The wall of a vacuum drying chamber runs from a front flange to a flat rear disc, stands a full bar of outside pressure at about 200 °C, and sees water vapour inside. The flange takes its end in a recess 231.4 mm across and 8 mm deep and adds 10 mm to a chamber that is 300 mm deep and must hold at least 10 litres; the disc is 231 mm across, and a suction socket with a 14 mm neck enters at the top, 88 mm from the front end. Inside, a tray 220 mm wide slides with its underside 18 mm below the axis, on rails welded to the wall, and heaters clamp round the outside; 200 a year.

Outside pressure only compresses a round wall, while flat walls would bend. I chose 304, which welds well and doesn't rust in water vapour.

The tube is 231 mm outside, 0.2 mm clear of the flange's recess all round, with a 3 mm wall. It buckles at about 2E(t/D)³/(1-ν²) = 9 bar, which leaves margin for a tube that isn't quite round after welding. A 2 mm wall would come down to about 3 bar. A 4 mm wall would take up nearly all of the roughly 1 mm left beside the tray.

With a 225 mm bore the 300 mm deep chamber holds 11.9 litres. The shell itself is 290 mm long.

It is laser cut flat, rolled and closed by one TIG seam along the bottom, opposite the suction socket. The seam is ground flush outside, as a raised bead would not pass the 0.2 mm gap in the flange's recess. The socket's 14.2 mm hole is cut while the sheet is flat, and is small enough not to disturb the rolling.

The part in OpenSCAD (millimetres):

```openscad
// Shell, from its rear end at z = 0 to its front end at z = SHELL_L, with +Y up.

$fn = 256;

BREAK_T = 3;
BORE = 225;
CHAMBER_L = 300;
WALL = 3;
SHELL_D = BORE + 2 * WALL;
FLANGE_T = 18;
SPIGOT_L = 8;
FACE_Y = -BREAK_T - FLANGE_T;
END_Y = FACE_Y + CHAMBER_L;
SHELL_L = CHAMBER_L - FLANGE_T + SPIGOT_L;
RISER_Y = 77;
NECK_HOLE = 14.2;
eps = 0.01;

module rod(d, z0, z1) {
    translate([0, 0, z0])
        cylinder(d = d, h = z1 - z0);
}

module bore(d, z0, z1) {
    rod(d, z0 - eps, z1 + eps);
}

difference() {
    rod(SHELL_D, 0, SHELL_L);
    bore(BORE, 0, SHELL_L);
    translate([0, 0, END_Y - RISER_Y])
        rotate([-90, 0, 0])
            bore(NECK_HOLE, 0, SHELL_D);
}
```
